This part frees a plug from its cage when pulled back. Datum (mm): y from the tip, z from the seam, x from the centre.

Two sprung cage flaps rest against shoulders at y 39.7 and must be moved outward; these are flat to x ±8.8, the plug's sides at ±9.1. Slots 0.7 wide at x ±8.25, open outward at y 36–58.3, guide it: 2.3 high ahead of the shoulders, 5.3 to y 67, 6.7 to y 82.3, then 4.9 through the rear wall. Lips cover them at y 32.5–36; ends stay behind. Shielding fingers touch the sides near y 50.8.

Two Ø1.8 springs at x ±6.75 push forward at y 73.3, 10 N together at most, in pockets from y 72.9. Travel: 2, to the rear wall.

A plastic tab is moulded on behind y 84.4, at z −4.15 to −2.55 across the middle. Pull: 90 N. Yearly: 100,000.

Two thin arms that must move together suggest one piece of sheet. I use 0.4 mm stainless 304 from a progressive die, with 0.4 mm inside bend radii. A bridge at z −3.35 joins the arms inside the tab, and 1.2 mm holes let the plastic key in. At a hole each arm carries 45/(3.4 × 0.4) = 33 MPa.

Near the front each arm has a hump with a 20° ramp. Its crest only reaches the shoulder at the end of the 2 mm stroke, so the flap stays on the slope and helps the return. Ahead of it the arm turns in to a tongue ending at y 33, still 1 mm behind the lip at full travel.

Lugs bent inward take the springs. The arms step from 6.4 to 4.6 mm high at y 80.3; that step meets the rear wall. A raised emboss at y 50.8 meets the shielding fingers.

The part in FreeCAD (millimetres):

```python
"""Latch slider. Two arms on a bridge. The humps near their tips wedge the cage's flaps out; the flaps never get past the crests, so they help the slider back."""

import FreeCAD as App
import Part
from FreeCAD import Vector
from math import radians, tan

STOP_Y = 10.1
SHOULDER_Y = STOP_Y + 29.6
END_Y = 84.3
REAR_Y = END_Y - 2
TRAVEL = 2
SHEET, BEND_R, ARM_X, ARM_H, ARM_Y = 0.4, 0.4, 8.25, 5, SHOULDER_Y + 0.5
TIP_H, RAMP_Y, RAMP_ANGLE, RAMP_RISE, TUCK_ANGLE = 2, SHOULDER_Y - 0.1, 20, 0.7, 30
CREST_Y = RAMP_Y - RAMP_RISE / tan(radians(RAMP_ANGLE))  # reaches the shoulder at the end of the stroke
TIP_Y = 33
EMBOSS_L, EMBOSS_W, EMBOSS_R, EMBOSS_Y = 9, 1.6, 0.5, 50.8  # meets the cage's shielding fingers
STOP_H, STEP_Y, NECK_H, NECK_Y = 6.4, 68, 4.6, REAR_Y - TRAVEL  # the step down to the neck ends the stroke
SPRING_X = 6.75
SPRING_D = 1.8
SPRING_L = 9
LUG_Y, LUG_X = REAR_Y - SPRING_L, SPRING_X - SPRING_D / 2
LUG_WINDOW, LUG_ROOT = (3.5, 2.8), LUG_Y + 0.7
BRIDGE_Y, BRIDGE_L, BRIDGE_Z, KEY_D = END_Y + 2.5, 3, -3.35, 1.2  # inside the tab
ARM_RUNS = [(ARM_H, ARM_Y, NECK_Y), (STOP_H, STEP_Y, NECK_Y), (NECK_H, STEP_Y, BRIDGE_Y + BRIDGE_L / 2)]
TIP_LINE = [(ARM_X, ARM_Y), (ARM_X, RAMP_Y), (ARM_X + RAMP_RISE, CREST_Y), (ARM_X, CREST_Y - RAMP_RISE / tan(radians(TUCK_ANGLE))), (ARM_X, TIP_Y)]
LUG_LINE = [(ARM_X, LUG_ROOT), (ARM_X, LUG_Y - SHEET / 2), (LUG_X, LUG_Y - SHEET / 2)]
BRIDGE_LINE = [(0, BRIDGE_Z), (ARM_X, BRIDGE_Z), (ARM_X, 0)]


def bent(points, width, thickness=SHEET, radius=BEND_R):
    """A strip of sheet along a middle line with rounded bends, centred on the XY plane."""
    up = Vector(0, 0, 1)
    line = [Vector(x, y, 0) for x, y in points]
    middle = radius + thickness / 2
    outline = []
    # up the left side of the line, then back along the other
    for path in (line, line[::-1]):
        runs = [(b - a).normalize() for a, b in zip(path, path[1:])]
        start = path[0] + up.cross(runs[0]) * (thickness / 2)
        end = path[-1] + up.cross(runs[-1]) * (thickness / 2)
        for corner, a, b in zip(path[1:-1], runs, runs[1:]):
            turn = 1 if a.cross(b).z > 0 else -1
            inward = (b - a).normalize()
            centre = corner + inward * (middle / ((a + b).Length / 2))
            r = middle - turn * thickness / 2
            arc_start = centre - up.cross(a) * (turn * r)
            arc_end = centre - up.cross(b) * (turn * r)
            outline.append(Part.LineSegment(start, arc_start))
            outline.append(Part.Arc(arc_start, centre - inward * r, arc_end))
            start = arc_end
        outline.append(Part.LineSegment(start, end))
        # across the end of the strip
        outline.append(Part.LineSegment(end, path[-1] - up.cross(runs[-1]) * (thickness / 2)))
    face = Part.Face(Part.Wire([curve.toShape() for curve in outline]))
    face.translate(Vector(0, 0, -width / 2))
    return face.extrude(Vector(0, 0, width))


inside = ARM_X - SHEET / 2


def rounded(box, radius):
    """A box with its edges along X rounded."""
    edges = [e for e in box.Edges if abs(e.tangentAt(e.FirstParameter).x) > 0.9]
    return box.makeFillet(radius, edges)


def plate(height, start, end):
    """A piece of the arm's sheet with rounded corners."""
    return rounded(Part.makeBox(SHEET, end - start, height, Vector(inside, start, -height / 2)), 0.2)


slider = plate(*ARM_RUNS[0])
for run in ARM_RUNS[1:]:
    slider = slider.fuse(plate(*run))
slider = slider.removeSplitter()
slider = slider.cut(plate(LUG_WINDOW[1], LUG_ROOT - LUG_WINDOW[0], LUG_ROOT))

bridge = bent(BRIDGE_LINE, BRIDGE_L).rotated(Vector(0, 0, 0), Vector(1, 0, 0), 90)
slider = slider.fuse(bent(TIP_LINE, TIP_H))
slider = slider.fuse(bent(LUG_LINE, SPRING_D))
slider = slider.fuse(bridge.translated(Vector(0, BRIDGE_Y, 0)))
slider = slider.removeSplitter()

# the straight foot below the 45 degree flanks is half a sheet deep
emboss_l, emboss_w = EMBOSS_L + 2 * RAMP_RISE, EMBOSS_W + 2 * RAMP_RISE
emboss = rounded(
    Part.makeBox(
        SHEET / 2 + RAMP_RISE, emboss_l, emboss_w,
        Vector(inside - SHEET / 2, EMBOSS_Y - emboss_l / 2, -emboss_w / 2),
    ),
    EMBOSS_R + RAMP_RISE,
)
top = max(emboss.Faces, key=lambda face: face.CenterOfMass.x)
emboss = emboss.makeChamfer(RAMP_RISE, top.Edges)
slider = slider.fuse(emboss.translated(Vector(SHEET, 0, 0))).cut(emboss)

slider = slider.cut(
    Part.makeCylinder(KEY_D / 2, 2 * SHEET, Vector(ARM_X - SHEET, BRIDGE_Y, 0), Vector(1, 0, 0))
)
slider = slider.fuse(slider.mirror(Vector(0, 0, 0), Vector(1, 0, 0))).removeSplitter()
slider = slider.cut(
    Part.makeCylinder(KEY_D / 2, 2 * SHEET, Vector(0, BRIDGE_Y, BRIDGE_Z - SHEET))
)

result = slider.removeSplitter()
Part.show(result)
```
